Behind the power button of a toy quadcopter the roof has a shallow recess, and a small black tab finishes its rear end. It is trim, but people will pick at it, so it must not come off.

The ABS roof, which is painted silver, has a T-shaped pocket for it. Datum: the pocket's floor, its centre line and its front edge. The stem is 7.2 mm wide, has front corners of 0.9 mm radius and runs from 0 to 3 mm; the crossbar is 10.2 mm wide and runs from 3 to 6.4 mm. Two 1.6 mm holes go through the 1.1 mm floor at 4.6 mm from the front edge, 2.8 mm either side of the centre line. The roof behind the pocket lies about 1.6 mm above its floor; the floor of the recess, round the stem, lies only 0.7 mm above it at the front edge and 0.3 mm at the crossbar. Keep the tab within 3 mm of the floor. We build 200,000 a year.

The pocket gives the plan, so the tab follows it with 0.1 mm of room all round. What remains is its height and how it holds.

It is moulded in black ABS, which cements to the bare ABS of the roof. The pocket must be masked when the roof is painted, for on paint the tab would hold no better than the paint does. Two pegs of 1.5 mm enter the holes and share any sideways push with the cement. They are 1.4 mm long and pass through the 1.1 mm floor. That lets one peg's end carry the gate, inside the shell, where its stub neither shows nor lifts the tab.

The stem is 1.4 mm thick. The crossbar rises to 2 mm, a little above the roof behind, and reads as a raised edge. Its sides lean in toward the top, so from behind a fingernail finds little to pull on. From the recess it finds more: there the stem stands 0.7 to 1.1 mm proud and the crossbar 1.7 mm, and all but the top 0.6 mm of the crossbar is nearly upright. The tab's foot lies below the recess's floor, though, and the gap round it is too narrow for a nail, so a finger can push but not get under. A push of 30 N at the crossbar's top edge puts 0.6 MPa of shear on the 49 mm² of cement, and its 60 N mm of tipping pulls at the front edge with about 1.2 MPa. A sound joint in bare ABS bears several times that; one on paint may not.

The model, in OpenSCAD:

```openscad
// Top tab, drawn in its place on the craft: the pocket's floor is at z = 47.1,
// its front edge at y = 20.3 and its centre line at x = 0. +Y points to the
// tail, +X to the craft's left.

$fn = 96;
eps = 0.001;

GAP = 0.1;
TAB_W = 10;
TAB_Y = [23.4, 26.6];
TAB_TONGUE = [7, 20.4];
TAB_Z = [47.1, 48.5, 49.1];
TAB_PEGS = [[-2.8, 24.9], [2.8, 24.9]];
TAB_PEG_D = 1.5;
TONGUE_R = 0.8;
BAR_INSET = 0.5;

floor_z = TAB_Z[0];
tongue_z = TAB_Z[1];
bar_z = TAB_Z[2];

// A thin slice of an outline, drawn in by inset, with its underside at z.
module slice(z, inset = 0) {
    translate([0, 0, z])
        linear_extrude(eps)
            offset(delta = -inset)
                children();
}

// Round bosses of diameter d.
module post(places, d, root, tip) {
    for (p = places)
        translate([p[0], p[1], tip])
            cylinder(d = d, h = root - tip + eps);
}

// The tongue runs back into the middle of the bar.
module tongue_outline() {
    w = TAB_TONGUE[0];
    front = TAB_TONGUE[1];
    back = (TAB_Y[0] + TAB_Y[1]) / 2;
    hull() {
        for (side = [-1, 1])
            translate([side * (w / 2 - TONGUE_R), front + TONGUE_R])
                circle(TONGUE_R);
        translate([-w / 2, back - 1])
            square([w, 1]);
    }
}

module bar_outline() {
    translate([-TAB_W / 2, TAB_Y[0]])
        square([TAB_W, TAB_Y[1] - TAB_Y[0]]);
}

union() {
    hull() {
        slice(floor_z) tongue_outline();
        slice(tongue_z - eps, GAP) tongue_outline();
    }
    hull() {
        slice(floor_z) bar_outline();
        slice(tongue_z - eps, GAP) bar_outline();
        slice(bar_z - eps, BAR_INSET) bar_outline();
    }
    post(TAB_PEGS, TAB_PEG_D, floor_z, floor_z - 1.4);
}
```
